In a laser welding head this part holds the collimating lens square to the beam and slides ±1.5 mm in a 44 H7 bore to set the focus. Measured down the axis from the end of the fiber, the fixed fiber socket reaches to 8, two M4 pins on opposite sides at 23 bear on an adjusting collar, the middle of the lens (30 diameter, 5 thick) belongs at 75, and the end of a spring, 42 outside and 37 inside, pushes up with 30 N at 94.7. The lens comes in from below, with an O-ring of 1.5 cord and a threaded sleeve of M36 x 1.5 behind it, a cover glass of 25 by 2 with a 3 thick seal ring closes the top, the beam is 13 wide at the lens, and 200 are needed a year.

A short carrier would tilt in its bore, so I make it as long as the room allows: 82.7, from the spring up to 4 below the socket, of which the stroke uses 1.5. At 43.97 across it has 0.03 of play in the smallest H7 bore and 0.055 in the largest, so it can lean by no more than 0.055 / 82.7, or 0.04°.

It is turned from 6061-T6, with both lands and the lens seat in one set-up, so the lens stands square to what guides it. Between the lands the outside drops to 28, which saves weight and keeps the middle from rubbing. The 22 bore leaves the beam ample room.

The lens seat is 6.2 deep: 5 for the glass, and 1.2 that squeezes the ring by a fifth. The glass seat at the top is 5 deep for glass and ring. The pins' threads are 7 deep in the upper land, and 1.3 stays between the drill's point and the bore.

The part in CadQuery (millimetres):

```python
"""Lens carrier. z runs up the axis toward the fiber, whose end is at z = 114."""

import math
import cadquery as cq

PITCH = {4: 0.7}
DRILL_POINT = 140
RUN_OUT = 3  # pitches drilled past a blind thread
LEAD_IN = 0.5
FINE_GLAND = 1.2
BEAM_D = 22
LENS_D, LENS_T, GLASS_D, GLASS_T = 30, 5, 25, 2
LENS_SEAT = LENS_T + FINE_GLAND
COLLIMATE_F = 75
BARREL_THREAD, BARREL_PITCH, BARREL_THREAD_L = 36, 1.5, 11
COLLIMATOR_L = 104
COLLAR_L = 18
QBH_L = 50
FIBER_IN = 40
BARREL_L = COLLIMATOR_L - COLLAR_L
SLIDE_D, SLIDE_PLAY, SLIDE_TOP, SLIDE_WAIST = 44, 0.03, 102, (28, 46, 82)  # one bore guides the lens carrier and pilots the fiber socket
FOCUS_PIN_D = 4
FOCUS_PIN_IN = 5
FOCUS_PIN_Z = BARREL_L + 5
LENS_TOP = COLLIMATOR_L + QBH_L - FIBER_IN - COLLIMATE_F + LENS_T / 2
WINDOW_RING_T = 3

BARREL_CORE, BARREL_DEPTH = BARREL_THREAD - BARREL_PITCH, BARREL_THREAD_L + 1
BARREL_ROOM = BARREL_DEPTH + 4

SLIDE_FOOT, COVER_GLASS_Z = LENS_TOP - LENS_SEAT - BARREL_ROOM, SLIDE_TOP - WINDOW_RING_T - GLASS_T

r, (waist, low, high) = (SLIDE_D - SLIDE_PLAY) / 2, SLIDE_WAIST
lens_r, glass_r = (LENS_D + 0.1) / 2, (GLASS_D + 0.1) / 2
lens_mouth = LENS_TOP - LENS_SEAT

outside = [
    (r - LEAD_IN, SLIDE_FOOT),
    (r, SLIDE_FOOT + LEAD_IN),
    (r, low),
    (waist / 2, low),
    (waist / 2, high),
    (r, high),
    (r, SLIDE_TOP - LEAD_IN),
    (r - LEAD_IN, SLIDE_TOP),
]
inside = [
    # cover glass seat
    (glass_r + LEAD_IN, SLIDE_TOP),
    (glass_r, SLIDE_TOP - LEAD_IN),
    (glass_r, COVER_GLASS_Z),
    # beam
    (BEAM_D / 2, COVER_GLASS_Z),
    (BEAM_D / 2, LENS_TOP),
    # lens seat
    (lens_r, LENS_TOP),
    (lens_r, lens_mouth + LEAD_IN),
    (lens_r + LEAD_IN, lens_mouth),
    # M36 x 1.5
    (BARREL_CORE / 2, lens_mouth),
    (BARREL_CORE / 2, SLIDE_FOOT + BARREL_DEPTH),
    (BARREL_THREAD / 2, SLIDE_FOOT + BARREL_DEPTH),
    (BARREL_THREAD / 2, SLIDE_FOOT),
]
carrier = cq.Workplane("XZ").polyline(outside + inside).close().revolve(360, (0, 0), (0, 1))

# blind taps for the focus pins
core = (FOCUS_PIN_D - PITCH[FOCUS_PIN_D]) / 2
thread_end = SLIDE_D / 2 - (FOCUS_PIN_IN + 2)
drill_end = thread_end - RUN_OUT * PITCH[FOCUS_PIN_D]
point = core / math.tan(math.radians(DRILL_POINT / 2))
focus_pin_tap = (
    cq.Workplane("XZ", origin=(0, 0, FOCUS_PIN_Z))
    .polyline([
        (SLIDE_D / 2 + 1, 0),
        (SLIDE_D / 2 + 1, FOCUS_PIN_D / 2),
        (thread_end, FOCUS_PIN_D / 2),
        (thread_end, core),
        (drill_end, core),
        (drill_end - point, 0),
    ])
    .close()
    .revolve(360, (0, 0), (1, 0))
)
carrier = carrier.cut(focus_pin_tap).cut(focus_pin_tap.mirror("YZ"))

result = carrier
```
